The side brush of a robot cleaner sits at the end of a flat hollow arm, and a row of three of these wheels carries the drive to it from a motor at the arm's root. They turn at 273 rpm on 3 mm nylon studs, 13.2 mm apart, between shoulders about 5 mm across that stand 4.7 mm apart; the row starts 16.2 mm from the brush's 32-tooth gear and ends 10.38 mm from the motor's 12-tooth pinion, all of module 0.6, with teeth from 0.4 to 4.3 mm above the lower shoulder. When the brush catches on a cable, the teeth carry 10 N. Some floor dust gets in, nobody will ever grease it again, and the yearly need is 900,000.

Studs 13.2 mm apart at module 0.6 give 22 teeth, 14.4 mm over the tips. Acetal on a nylon stud is a pair that runs with little friction and without fresh grease, so the wheel needs no bush. At 10 N the tooth root sees roughly 10 / (3.9 × 0.6 × 0.35) = 12 MPa, which leaves plenty for shocks.

The teeth are 3.9 mm wide, as on the neighbours. A hub 6 mm across stands 0.3 mm proud on both faces, so only the hub touches the shoulders, and its 4.5 mm length leaves 0.2 mm of end play. Gate marks apart, the wheel looks the same from both sides and can't be fitted wrongly. It is too small for a thinned web, so it stays solid.

Three pin gates on one face, 4.4 mm from the centre between hub and teeth, fill the ring evenly, which keeps the teeth true. A core pin forms the 3.2 mm bore, so none of the 900,000 wheels needs drilling. The gates' vestiges may stand 0.5 mm proud at most; they lie outside the shoulders, where the arm leaves 1.8 mm or more beside the teeth, and 1.2 mm under the head of the motor's screw that reaches over the last wheel, so the wheel fits either way up.

The part in FreeCAD (millimetres):

```python
"""Idler. Its origin is on the hub's lower face, 0.1 mm above the lower shoulder when the end play is shared evenly."""

import math
import FreeCAD as App
import Part
from FreeCAD import Vector


def polar(r, angle):
    return Vector(r * math.cos(math.radians(angle)), r * math.sin(math.radians(angle)), 0)


def tip(gear):
    return gear[0] * (gear[1] / 2 + 1)


BACKLASH = 0.09
IDLER = (0.6, 22)
FACE = 3.9  # width of the teeth
GEAR_A = 0.3
IDLER_BORE = 3.2


def teeth(gear):
    """Involute teeth of 20 degrees with one tooth on +x."""
    m, z = gear
    pitch, top = m * z / 2, tip(gear)
    root, base = top - 2.25 * m, pitch * math.cos(math.radians(20))

    def involute(r):
        a = math.acos(min(base / r, 1))
        return math.tan(a) - a

    def half(r):
        return math.degrees((m * math.pi / 2 - BACKLASH) / (2 * pitch) + involute(pitch) - involute(r))

    step, edges = 360 / z, []
    flank = (base, (base + top) / 2, top)
    for k in range(z):
        def at(r, side):
            return polar(r, k * step + side * half(r))

        edges += [
            Part.LineSegment(at(root, -1), at(base, -1)).toShape(),
            Part.Arc(*[at(r, -1) for r in flank]).toShape(),
            Part.LineSegment(at(top, -1), at(top, 1)).toShape(),
            Part.Arc(*[at(r, 1) for r in flank[::-1]]).toShape(),
            Part.LineSegment(at(base, 1), at(root, 1)).toShape(),
            Part.LineSegment(at(root, 1), polar(root, (k + 1) * step - half(root))).toShape(),
        ]
    return Part.Face(Part.Wire(edges))


def gear_ring(gear, z0):
    """A ring of teeth; its web is thinned only where there is room between hub and rim, which this wheel lacks."""
    return teeth(gear).translated(Vector(0, 0, z0)).extrude(Vector(0, 0, FACE))


gear = IDLER
hub_r = 3
bore = Part.makeCylinder(IDLER_BORE / 2, FACE + 2, Vector(0, 0, -1))

wheel = gear_ring(gear, GEAR_A)
wheel = wheel.fuse(Part.makeCylinder(hub_r, FACE + 2 * GEAR_A)).removeSplitter()
wheel = wheel.cut(bore)

result = wheel
Part.show(result)
```
